A toy's gearbox drives its wheels through one short vertical shaft. Heights are from the floor.
- A pinion, 3.6 mm wide, sits at the lower end with its underside at 12.5 mm. Its teeth leave a core of 4.1 mm diameter for the bore.
- A second gear, 3.1 mm wide, sits at the upper end with its top at 36.2 mm. Another gear sweeps over it 1.2 mm higher, so nothing may stand proud.
- Both gears are plastic, must not slip, and get bores to suit the shaft.
- Between them the shaft turns in plain plastic bores at about 390 rpm.
- Torque: 12 mN·m in use, 48 mN·m when stalled.
- 60,000 a year, at the lowest price.

Steel wire of 2 mm is enough by a wide margin: at stall the shear stress is 16 × 48 / (π × 2³) = 31 MPa. It also leaves about 1 mm of plastic between the bore and the foot of the pinion's teeth, which a thicker shaft would eat into.

The length is 23.7 mm, from the pinion's underside to the upper gear's top, so both ends finish flush. There is no shoulder, groove or clip. The gears are pressed on, in bores of 1.95 mm, and a straight knurl under each keeps it from slipping. On a smooth shaft only the plastic's squeeze would resist the 48 N that a stall puts on the surface, and that squeeze fades as the plastic creeps.

Each knurl lies within 2.5 mm of the chamfer and is drawn 2.08 mm over its ridges; 2.05 to 2.1 mm will do. The upper one then passes through the 2.15 mm running bores at assembly, and each ends inside its gear. Even at 2.05 mm the 16 ridges stand 0.025 mm high over a length of 2.3 mm, so a stall presses them on the plastic with 48 / (16 × 0.025 × 2.3) = 52 MPa. Acetal, the gears' plastic, yields at about 65 MPa.

A plain pin like this is cut from coil and finished on a heading machine, with no turning; the knurls are rolled on afterwards. Both ends have a 0.3 mm chamfer, and the ridges slope at their ends, so that they enter the gears' bores without shaving the plastic.

CAD program (build123d, mm):

```python
"""Drive shaft. z = 0 is its lower end, 12.5 mm above the floor. A knurl at each end holds a gear."""

from build123d import *

SHAFT = 2
SHAFT_CHAMFER = 0.3
KNURL_D = 2.08  # over the ridges; the running bores are 2.15
KNURL_L = 2.5
RIDGES = 16
RIDGE_W = 0.15
OUTPUT_W = 3.1
CASE_WALL = 1.4
CASE_Z = 31.6
SHAFT_Z = 12.5
SLOW_Z = CASE_Z + CASE_WALL + 0.1
SHAFT_L = SLOW_Z + OUTPUT_W - SHAFT_Z
length = SHAFT_L

with BuildPart() as shaft:
    Cylinder(SHAFT / 2, length, align=(Align.CENTER, Align.CENTER, Align.MIN))
    chamfer(shaft.edges().filter_by(GeomType.CIRCLE), SHAFT_CHAMFER)
    # A straight knurl under each gear: its ridges slope at both ends, and their feet are sunk in the shaft
    foot, crown = SHAFT / 2 - 0.05, KNURL_D / 2
    slope = crown - foot
    for start in (SHAFT_CHAMFER, length - SHAFT_CHAMFER - KNURL_L):
        end = start + KNURL_L
        corners = [(foot, start), (foot, end), (crown, end - slope), (crown, start + slope)]
        side = Face(Wire.make_polygon([(r, -RIDGE_W / 2, z) for r, z in corners]))
        ridge = Solid.extrude(side, (0, RIDGE_W, 0))
        add([ridge.rotate(Axis.Z, 360 * k / RIDGES) for k in range(RIDGES)])

result = shaft.part
```
